Job: the bone of a robot's right forearm, from the drive that twists it to the servo that swings the wrist. Datum: the twist axis at its output face; x toward the hand, in mm.

- Twist output: pilot 16, six M3 on a 26 circle, one 2 mm dowel.
- Wrist servo: axis along z at x 126, mounting face at z −18, 45 mm body toward +z; spigot 34, four M2.5 on a 40.5 circle.
- Outer shell: bosses stand on z −18 at (24, 8) and (84, −8), with 2.9 mm forming screws from below.
- Inner shell: bosses end at z −23 at (28, −8) and (78, 8), M3.
- A converter 22 wide lies on z −18, with M3 screws at x 34 and 76.
- Bending from hand and 3 kg load: 10 N m at the output, 6.3 N m at x 92, in any direction.
- 60 a year.

The shell bosses on both sides leave a 5 mm plate between z −23 and −18. Alone, at 36 mm wide, it would be springy, so two ribs 4 mm wide and 8 mm high run along its edges. They raise its second moment of area from 375 to about 2,700 mm⁴, seven times. The 28 mm channel between them takes the converter.

The ribs stop at x 92, 11.5 mm before the wrist servo's body. The plain plate there has a modulus of 150 mm³, so 6.3 N m gives 42 MPa. Beside the servo's bore, the first screw holes leave about 20 mm of width, less at their counterbores, and the stress rises to about 80 MPa. At the output, 10 N m on the ribbed section gives about 32 MPa.

A 5 mm end flange stands square to the plate and bolts to the twist drive. At the wrist the plate widens to 49 mm round the servo.

Flange, plate and ribs are milled from one block of 7075-T6. The channel's 5.5 mm corners suit a 10 mm cutter.

The model, in OpenSCAD:

```openscad
// Right forearm frame. The twist output's face, from which the brief counts x, lies at x = 94 here; y and z are the brief's.

$fn = 96;
eps = 0.01;

FOREARM = 220;
LEAD_IN = 0.5;
FORMING_GRIP = 2.5;

// Screws: clearance and counterbore diameters
CLEARANCE_2_5 = 2.9;
CLEARANCE_3 = 3.4;
COUNTERBORE_2_5 = 5.2;
COUNTERBORE_3 = 6.2;

// The joint module at both ends
d = 45;
plate = 5;
spigot = 34;
mount = [4, 2.5, 40.5];  // count, thread, circle
flange = 32;
pilot = 16;
bolts = [6, 3, 26];  // count, thread, circle
dowel = 2;

FOREARM_X = 87;
WRIST_SIDE = -18;
FOREARM_SCREWS_OUTER = [[118, 8], [178, -8]];
FOREARM_SCREWS_INNER = [[122, -8], [172, 8]];

FOREARM_RIB = [4, 8];  // thickness, height
FOREARM_RIB_END = 186;
HAND_SUPPLY_PITCH = 42;
HAND_SUPPLY_AT = [149, 0];

face = FOREARM_X + plate + 2;
r = flange / 2 + 2;
underside = WRIST_SIDE - plate;

// The hollow necks between the arm and its round wrist end
neck = 16;
neck_back = 34;
wrist_r = d / 2 + 2;

function arc(centre, radius, from, to, steps) =
    [for (k = [0 : steps])
        let (a = from + (to - from) * k / steps)
        centre + radius * [cos(a), sin(a)]];

module outline() {
    span = [neck_back, r + neck];
    // direction from the wrist's centre to where the straight flank touches its round end
    touch = atan2(span[1], span[0]) - acos(-(wrist_r + neck) / norm(span));
    polygon(concat(
        [[face, -r]],
        arc([FOREARM - neck_back, -r - neck], neck, 90, touch + 180, 8),
        arc([FOREARM, 0], wrist_r, touch, -touch, 72),
        arc([FOREARM - neck_back, r + neck], neck, -touch - 180, -90, 8),
        [[face, r]]
    ));
}

// A round end that runs down to a square root
module tongue() {
    circle(r);
    translate([-r, underside]) square([2 * r, -underside]);
}

module oblong(x0, y0, x1, y1, radius) {
    translate([x0 + radius, y0 + radius])
        offset(r = radius)
            square([x1 - x0 - 2 * radius, y1 - y0 - 2 * radius]);
}

module rib() {
    difference() {
        translate([face, -r]) square([FOREARM_RIB_END - face, 2 * r]);
        oblong(face + plate, FOREARM_RIB[0] - r, FOREARM, r - FOREARM_RIB[0], 5.5);
    }
}

// Places on a bolt circle; they straddle the x axis.
module circle_of(count, diameter) {
    for (k = [0 : count - 1])
        rotate(180 / count + 360 * k / count)
            translate([diameter / 2, 0, 0])
                children();
}

// A hole through the plate, from its mouth along -z
module hole(diameter, lead = 0) {
    translate([0, 0, -plate - eps])
        cylinder(d = diameter, h = plate + 2 * eps);
    if (lead > 0)
        translate([0, 0, -lead])
            cylinder(d1 = diameter, d2 = diameter + 2 * (lead + eps), h = lead + eps);
}

module sunk_hole(diameter, counterbore, depth) {
    hole(diameter);
    translate([0, 0, -depth])
        cylinder(d = counterbore, h = depth + eps);
}

// The pilot bore, dowel hole and screws for a module's output
module hub() {
    hole(pilot, LEAD_IN);
    translate([bolts[2] / 2, 0, 0]) hole(dowel + 0.02);
    circle_of(bolts[0], bolts[2]) hole(CLEARANCE_3);
}

// The pilot bore and sunk screws that hold a module's housing
module seat() {
    translate([0, 0, WRIST_SIDE]) hole(spigot, LEAD_IN);
    translate([0, 0, underside])
        circle_of(mount[0], mount[2])
            rotate([180, 0, 0])
                sunk_hole(CLEARANCE_2_5, COUNTERBORE_2_5, mount[1] + 0.2);
}

module shell_holes() {
    // Sunk holes for the thread-forming screws of a shell whose bosses stand on these places
    for (p = FOREARM_SCREWS_OUTER)
        translate([p[0], p[1], underside])
            rotate([180, 0, 0])
                sunk_hole(CLEARANCE_3, COUNTERBORE_3, plate - FORMING_GRIP);
    for (p = FOREARM_SCREWS_INNER)
        translate([p[0], p[1], WRIST_SIDE]) hole(3);
}

module forearm_frame() {
    difference() {
        union() {
            translate([0, 0, underside])
                linear_extrude(plate) outline();
            translate([face, 0, 0])
                rotate([90, 0, 90])
                    linear_extrude(plate) tongue();
            translate([0, 0, underside])
                linear_extrude(plate + FOREARM_RIB[1]) rib();
        }
        translate([face, 0, 0]) rotate([0, -90, 0]) hub();
        translate([FOREARM, 0, 0]) seat();
        shell_holes();
        for (step = [-HAND_SUPPLY_PITCH / 2, HAND_SUPPLY_PITCH / 2])
            translate([HAND_SUPPLY_AT[0] + step, HAND_SUPPLY_AT[1], WRIST_SIDE])
                hole(3);
    }
}

forearm_frame();
```
